Users watch a gel run through the long side of a buffer tank. This panel is that side.

- It covers the edges of a 6 mm floor and of two 6 mm end walls, all acrylic. Datum: the floor's underside, at mid-length.
- The end walls' outer faces lie 127 mm each way from the datum, and their tops are at 241 mm. The panel must finish level with them and with the floor's underside.
- The seams are permanent and hold water.
- Buffer stands to 185 mm, at 4 to 45 °C, over a free span of 242 mm between the end walls.
- Bowing should stay under 1 mm, so that a lid still fits.
- Quantity: 3,000 a year.

Clear cast acrylic gives the view and takes the same solvent cement as the floor and end walls. The neighbours set the outline, 254 x 241 mm, so thickness is the real choice, and the 1 mm limit on bowing decides it.

Take a horizontal strip across the 242 mm span under the mean buffer pressure of 0.00088 N/mm². With a modulus of 3,000 MPa, a 6 mm strip bows 5 x 0.00088 x 242⁴ / (384 x 3,000 x 18) = 0.7 mm. The floor seam holds the real panel tighter than that. At 4 mm the same strip would bow about 2.5 mm. Even the full pressure at the foot bends a 6 mm strip to only about 2 MPa.

The panel is a plain routed rectangle. It laps over the other panels' edges, so one flat face makes all three seams and needs no groove.

CAD program (OpenSCAD, mm):

```openscad
// Long wall, drawn lying flat: y = 0 is the edge level with the floor's underside,
// y runs up the tank and z through the sheet.

$fn = 96;

TANK_L = 254;
TANK_H = 241;
SHEET = 6;

translate([-TANK_L / 2, 0, 0])
    cube([TANK_L, TANK_H, SHEET]);
```
